A pair of levers turns a crane-like post about its upright axis when a hydraulic cylinder pushes on them. Each lever is fixed round the post's tube, 146 mm in diameter, and holds a pin boss of 110 mm diameter whose axis is 300 mm from the post's. The cylinder's eye, 60 mm wide, works between the two levers, which stand 62 mm apart. At relief pressure the cylinder gives 191 kN, shared by the pair, square to the lever at mid-swing. A fixed column stands 200 mm from the post's axis. The post swings through 100° in rock dust, with frequent reversals. Eighty levers are needed each year.

Each lever takes half of 191 kN, so about 95 kN at 300 mm. It bends in its own plane, where a flat plate is strongest, and 15 mm S355 cut by laser is enough.

The outline is two circles joined by tangents, of radius 105 mm round the tube and 70 mm round the boss. The weakest section lies at the tube's surface. There the moment is 95 × 0.227 = 21.7 kN m on a depth of 194 mm, which gives about 230 MPa against a yield of 355. A parallel lever as narrow as the boss end would pass yield there.

Both holes are 0.4 mm larger than what they take, so tube and boss slip in and are welded round. That leaves 15 mm of plate outside the boss. The lever needs no machining, since the pin bore is in the boss and is finished after welding.

The model, in CadQuery:

```python
"""Swing lever."""

import math
import cadquery as cq

SEAM = 0.2  # root gap round a piece that is welded into a hole
EAR_T = 15
BOSS = {50: 110, 60: 120, 70: 140, 90: 146}  # by pin
SLEEVE = {50: 100, 70: 130, 90: 146}
SWING_LEVER = 300
SLEEVE_END_R = 105
BOSS_END_R = 70


def polar(r, angle, about=(0, 0)):
    return about[0] + r * math.cos(math.radians(angle)), about[1] + r * math.sin(math.radians(angle))


boss_at = (SWING_LEVER, 0)
tangent = math.degrees(math.acos((SLEEVE_END_R - BOSS_END_R) / SWING_LEVER))  # where the straight flanks meet the ends

result = (
    cq.Workplane("XY")
    .moveTo(*polar(SLEEVE_END_R, tangent))
    .threePointArc((-SLEEVE_END_R, 0), polar(SLEEVE_END_R, -tangent))
    .lineTo(*polar(BOSS_END_R, -tangent, boss_at))
    .threePointArc((SWING_LEVER + BOSS_END_R, 0), polar(BOSS_END_R, tangent, boss_at))
    .close()
    .extrude(EAR_T)
    .faces(">Z")
    .workplane(origin=(0, 0, 0))
    .hole(SLEEVE[90] + 2 * SEAM)
    .faces(">Z")
    .workplane(origin=(SWING_LEVER, 0, 0))
    .hole(BOSS[50] + 2 * SEAM)
)
```
